- Braces the top and bottom plates of a clear water sampler against sideways sway, near the shaft that turns its lids.
- Plates: acrylic, level, 232 mm apart. The part is cemented to both.
- Datum: the lid shaft's axis. The brace stands in an upright plane that runs from the shaft across the vehicle.
- Room along that plane: from 40 mm, where a crank turns, to 200 mm, where a post stands.
- Room across it: 25 mm to each side, between a sample tube and a moving hydraulic cylinder.
- Load: 220 N sideways at the top plate, when hoisted at 3 g.
- Sea water, -2 to 40 °C. Eight a year.

Cemented joints want like materials, and acrylic shrinks with the plates in the cold. So the brace is a flat acrylic panel, laser-cut from 10 mm sheet, which leaves 20 mm free on each side for tube and cylinder.

It fills the 232 mm between the plates and is 116 mm wide, from 51 to 167 mm from the shaft, clear of crank and post. Each cemented edge is 116 × 10 = 1,160 mm². Laser-cut edges hold stress and craze under cement, so the panel is annealed at 80 °C for four hours and cooled slowly before it is cemented.

A 70 mm hole in the middle leaves two legs of 23 mm. They share the 220 N over 460 mm², about 0.5 MPa in shear. Bending of the legs beside the hole adds some 4 MPa, which is low for acrylic.

CAD program (OpenSCAD, mm):

```openscad
// Sampler web, drawn lying flat: X runs away from the lid shaft, Y up and Z through the sheet.
//
// The origin is the middle of one face. The shaft's axis runs along Y at X = -109 and Z = 5, midway through the sheet.

$fn = 96;

PLATE_T = 20;
CANISTER_L = 272;
WEB_W = 116;
WEB_T = 10;
eps = 0.01;


module block(length, width, height) {
    translate([-length / 2, -width / 2, 0])
        cube([length, width, height]);
}


module pierce(d, depth) {
    translate([0, 0, -eps])
        cylinder(d = d, h = depth + 2 * eps);
}


difference() {
    block(WEB_W, CANISTER_L - 2 * PLATE_T, WEB_T);
    pierce(70, WEB_T);
}
```
